The part sits on top of a drone motor and carries two folding propeller blades. Datum: top face of the motor's bell, on the rotor axis.

The bell has a centring boss, 14 mm across and 2 mm high, and four M3 threads on 13 × 18 mm. The blades pivot 25 mm either side of the axis, on the 13 mm direction. Each root is 22 mm round and turns on a sleeve 8 mm across and 9.5 mm long, which an M5 × 20 screw clamps down from above. The root is 6 mm thick, with a 0.5 mm washer and a pad squeezed to 1.25 mm on each side, and runs on as a straight shank, 22 mm wide, to 16 mm from the pivot. A flat 3 mm cover lies over both sleeves and is held by the screws into the bell.

For stowing, each blade must swing at least 80° both ways and then meet a stop. At 3,700 rpm each blade pulls outward with 1.3 kN; drive torque peaks at 4 N·m. Used in rain; 900 a year.

The two pulls oppose each other through this part, so it is one piece, milled from 6061 bar with all holes drilled in one set-up to keep the pivots in line.

The plate is 8.5 mm thick. An M5 × 20 screw passes 3 mm of cover and 9.5 mm of sleeve, which leaves 7.5 mm in the thread. If the plate took one blade's pull without help from the cover, the section at the thread would see about 70 MPa in tension and bending.

A central block, 22 × 28 mm, rises another 9.5 mm, level with the sleeves, so the cover clamps on both. Its rounded corners are also the blades' stops, at 104° either way.

A 14.05 mm bore centres the part on the boss. The four screws sit 11.1 mm from the axis, so 4 N·m puts about 90 N on each.

The part in CadQuery (millimetres):

```python
"""Blade seat."""

import math
import cadquery as cq

CLEAR = {3: 3.4, 4: 4.5, 5: 5.5}
BOSS_D = 14
BLADE_PIVOT = 25
ROOT_T = 6
SEAT_T = 8.5
SEAT_END = 21
SEAT_TAPER = 80
BLOCK = (22, 28)
BLOCK_R = 4
SEAT_BOLTS = (13, 18)
WASHER_T = 0.5
PAD_T = 1.25
BLADE_GAP = ROOT_T + 2 * (WASHER_T + PAD_T)


def polar(r, angle):
    return r * math.cos(math.radians(angle)), r * math.sin(math.radians(angle))


def beside(point, r, angle):
    return point[0] + polar(r, angle)[0], point[1] + polar(r, angle)[1]


flank = [
    beside((BLADE_PIVOT, 0), SEAT_END / 2, SEAT_TAPER),
    beside((BLOCK[0] / 2 - BLOCK_R, BLOCK[1] / 2 - BLOCK_R), BLOCK_R, SEAT_TAPER),
]
outline = [(a * x, b * y) for a, b in ((1, 1), (-1, 1), (-1, -1), (1, -1)) for x, y in flank[::a * b]]

ends = cq.Workplane("XY").rarray(2 * BLADE_PIVOT, 1, 2, 1).circle(SEAT_END / 2).extrude(SEAT_T)
web = cq.Workplane("XY").polyline(outline).close().extrude(SEAT_T)
block = cq.Workplane("XY").rect(*BLOCK).extrude(SEAT_T + BLADE_GAP).edges("|Z").fillet(BLOCK_R)

seat = (
    web.union(ends)
    .union(block)
    .faces(">Z")
    .workplane(origin=(0, 0, 0))
    .hole(BOSS_D + 0.05)
    .faces(">Z")
    .workplane(origin=(0, 0, 0))
    .rarray(*SEAT_BOLTS, 2, 2)
    .hole(CLEAR[3])
    .faces(">Z")
    .workplane(origin=(0, 0, 0))
    .rarray(2 * BLADE_PIVOT, 1, 2, 1)
    .hole(5)
)

result = seat
```
